Folding carrying handles lie on the sheet roof of a crawler. Each handle turns in two bearings, and this is one of them.

- The handle is a bent loop of 8 mm round steel. Its two ends point at each other on the pivot's axis, 60 mm apart. Each end is straight for 14 mm and then bends with a radius of 11 mm.
- The grip's centreline is 39 mm from the pivot. The handle folds down to the roof either way.
- The roof is 1.5 mm thick and has M4 nuts fixed under it, 9 mm before and behind the pivot's axis, 39.5 mm from the handle's middle.
- A handle is pulled up with 450 N, shared by its two bearings.
- It must be possible to fit the bearing to the finished handle.
- Rain, mud, knocks. 240 a year.

Each bearing takes 225 N straight up. A small block with a cross bore, held by one screw on each side of the pivot, loads both screws evenly. It is sawn from 12 mm square 304 bar, 28 mm long, and drilled in a jig; nothing else has to be machined.

The bore is 8.5 mm for the 8 mm bar, at half height. The pivot is then 6 mm above the roof, and the handle leans only 3 degrees past flat before its grip touches the sheet.

Above the bore 1.75 mm of steel remains. Taken as a built-in strip of 8.5 × 12 mm it bends with about 39 MPa, which is little for 304. The screw holes are 4.5 mm and leave 2.5 mm to the bore.

The block is 12 mm wide, so it passes between the handle's ends and is pushed outward onto one of them. It needs no split or cap, and once screwed down it can't slide off.

The model, in CadQuery:

```python
"""Handle lug. A block on z = 0, bored for the handle's pivot, with a screw on either side."""

import cadquery as cq

CLEAR = {3: 3.4, 4: 4.5, 5: 5.5, 6: 6.6, 8: 9}              # ISO 273 medium
SIDES = (-1, 1)
LUG_W, LUG_BORE, LUG_L, LUG_SCREW = 12, 8.5, 28, 9
PIVOT = LUG_W / 2

result = (
    cq.Workplane("XY")
    .box(LUG_L, LUG_W, LUG_W, centered=(True, True, False))
    .faces("<Y").workplane(origin=(0, 0, PIVOT))
    .hole(LUG_BORE)
    .faces(">Z").workplane(origin=(0, 0, 0))
    .pushPoints([(s * LUG_SCREW, 0) for s in SIDES])
    .hole(CLEAR[4])
)
```
